- One at each end of a cross shaft, facing opposite ways. They drive the two gear arms of a hand machine, which must move in step.
- Mate: an idler of 24 teeth, module 0.7, pressure angle 25°, 3 mm wide, 13.65 mm away.
- Shaft end: unhardened stainless (yield about 240 MPa), 4.95 mm round, with one flat 1.475 mm from the axis and 6.4 mm long. The flats at both ends point the same way. The shaft's end has a 0.4 mm chamfer and stands level with the pinion's far face, give or take 1 mm.
- The pinion lies in a closed arm before the shaft is pushed in blind from the cover's side. The gear room is 3.4 mm deep; beyond it, the cover has an 8.3 mm hole.
- Torque: 2.2 N m, if one arm takes everything. The load needs 1.4 N m of it, and the arm's friction the rest: its ten meshes pass about 63%.
- Greased, reversing. 2,000 a year.

Both ends should take the same part. A tooth stands exactly over the bore's flat, so the pinion is symmetrical about it and times either arm alike.

The distance calls for 15 teeth. At 2.2 N m they push with 419 N, and 419 / (3 × 0.7) times 2.8 for the tooth's form is about 560 MPa: a job for hardened 42CrMo4.

The soft shaft is the weaker side. On a flat 4 mm wide, the pressure at its edge is 3T/(L × 2²). Over the 3 mm of the teeth alone that is 550 MPa, too much. A hub brings the length to 5.4 mm. At the flat's edge the lead-in takes 0.6 mm of this, the shaft's chamfer 0.4 mm, and a shaft that stands short 1 mm more. That leaves 3.4 mm and a pressure of about 485 MPa, twice what the soft shaft bears. The pinion would crush that shaft's flat, and the flat, 6.4 mm less 1 mm for a shaft that stands proud, has no room for a longer hub. So the shaft's designer is asked for a stainless steel that yields at 1000 MPa, such as 17-4PH aged at 550 °C, which bears this pressure twice over. The shaft keeps its size, and the bore is drawn to that. One arm under the full load is still to be tested.

The hub is 8 mm across, so it nests in the cover's hole and keeps the pinion in place until the shaft arrives. It also stays inside the 8.75 mm tooth roots, clear of the hob. A 90° lead-in at its mouth catches the shaft. The D bore is broached.

The part in CadQuery (millimetres):

```python
"""Arm pinion. Its hub nests in the cover, so that the shaft finds its bore; one flat times both arms."""

import math
import cadquery as cq

MODULE = 0.7
BACKLASH = 0.12
PRESSURE_ANGLE = 25  # keeps 15 teeth free of undercut
PINION_TEETH = 15
GEAR_WIDTH = 3
LEAD_IN = 0.3
PINION_HUB = 8
PINION_LENGTH = 5.4
PINION_LEAD_IN = 0.6
SHAFT_END = 5
SHAFT_FLAT = 1.5


def toward(start, length, angle):
    return start[0] + length * math.cos(math.radians(angle)), start[1] + length * math.sin(math.radians(angle))


def gear_profile(teeth, module=MODULE):
    """Involute teeth, one of them on +X."""
    pitch, pressure = module * teeth / 2, math.radians(PRESSURE_ANGLE)
    base, root, tip = pitch * math.cos(pressure), pitch - 1.25 * module, pitch + module

    def half_tooth(radius):
        roll = math.acos(min(base / radius, 1))
        return math.degrees((math.pi * module - BACKLASH) / (4 * pitch) + math.tan(pressure) - pressure - math.tan(roll) + roll)

    profile = cq.Workplane("XY").moveTo(*toward((0, 0), root, -half_tooth(root)))
    for k in range(teeth):
        middle, step = 360 * k / teeth, 360 / teeth
        rising, falling = ([toward((0, 0), r, middle + way * half_tooth(r)) for r in (root, pitch, tip)] for way in (-1, 1))
        profile = (
            profile.threePointArc(rising[1], rising[2])
            .lineTo(*falling[2])
            .threePointArc(falling[1], falling[0])
            .lineTo(*toward((0, 0), root, middle + step - half_tooth(root)))
        )
    return profile.close()


def flatted(diameter, flat):
    """A round with one flat, toward +X."""
    half_flat = math.sqrt((diameter / 2) ** 2 - flat**2)
    return (
        cq.Workplane("XY")
        .moveTo(flat, -half_flat)
        .lineTo(flat, half_flat)
        .threePointArc((-diameter / 2, 0), (flat, -half_flat))
        .close()
    )


hub = (
    cq.Workplane("XY", origin=(0, 0, GEAR_WIDTH))
    .circle(PINION_HUB / 2)
    .extrude(PINION_LENGTH - GEAR_WIDTH)
    .faces(">Z")
    .edges()
    .chamfer(LEAD_IN)
)

result = (
    gear_profile(PINION_TEETH)
    .extrude(GEAR_WIDTH)
    .union(hub)
    .cut(flatted(SHAFT_END, SHAFT_FLAT).extrude(PINION_LENGTH))
    .faces(">Z")
    .workplane(origin=(0, 0, 0))
    .cskHole(2 * (SHAFT_FLAT - 0.1), SHAFT_END + 2 * PINION_LEAD_IN, 90)
)
```
